Inside each of the rover's six wheels sits a gearmotor. It needs a holder that reaches into the wheel from the strut beside it.

Datum: the motor's mounting face; outward is toward the wheel's hub.

- Motor: 25 mm across, 53 mm long. Its boss is 7 mm across and 2.5 mm high, with two M3 threads 17 mm apart. It must slide out inboard, past the strut.
- Hub: turns with its back face 3.3 mm outward. A 1 mm felt washer round the shaft should be squeezed to 0.8 mm against it.
- Strut: a 25 mm wide upright aluminium tube, from 38.5 to 53.5 mm inboard. Its foot will be coped to suit and welded on.
- Wheel: hollow, 80 mm clear inside.

Loads: 59 N up, 11.5 mm outward of the datum, and 0.9 N m of torque. Dusty floor. Twelve a year.

A cup, closed toward the hub, suits this best: it holds the motor by its face, shields it from most of the dust and gives the strut a round body to weld to. It is made from 30 mm 6061-T6 bar, drilled short and then bored to 25.5 mm with a flat floor for the motor's face, so the motor slides in with 0.25 mm all round.

The cup's end is 2.5 mm thick. That brings it level with the motor's boss and leaves 0.8 mm to the hub, which is the felt's squeezed thickness. Two countersunk M3 screws hold the motor, because nothing may stand proud where the hub turns. At full torque each takes 900 / 17 = 53 N.

The cup is 56 mm long and ends flush with the strut's far face, so the weld has the strut's whole 15 mm depth. With a 2.25 mm wall, the wheel's load bends it with 59 × 50 = 3 N m, only 2.3 MPa. The lower half of its mouth is bevelled back by 9 mm.

The model, in CadQuery:

```python
"""Motor carrier. Z points outward along the axle and Y up; the motor's mounting face is at z = -6.5."""

import cadquery as cq

MOTOR_FACE = -6.5
MOTOR_BOSS_D = 7
MOTOR_HOLES = 17
CARRIER_D, CARRIER_BORE, CARRIER_END, CARRIER_BEVEL = 30, 25.5, -4, 9
BRACKET_IN = 60
CLEAR = {3: 3.4, 4: 4.5, 5: 5.5}
SINK_D = 6.8


def make_motor_carrier():
    back = -BRACKET_IN
    carrier = (
        cq.Workplane("XY", origin=(0, 0, back))
        .circle(CARRIER_D / 2)
        .extrude(CARRIER_END - back)
        .faces("<Z")
        .workplane()
        .hole(CARRIER_BORE, MOTOR_FACE - back)
        .faces(">Z")
        .workplane()
        .hole(MOTOR_BOSS_D + 0.1)
        .polarArray(MOTOR_HOLES / 2, 0, 360, 2)
        .cskHole(CLEAR[3], SINK_D, 90)
    )
    bevel = (
        cq.Workplane("YZ")
        .polyline([(0, back), (-CARRIER_D / 2, back + CARRIER_BEVEL), (-CARRIER_D / 2, back)])
        .close()
        .extrude(CARRIER_D, both=True)
    )
    return carrier.cut(bevel)


result = make_motor_carrier()
```
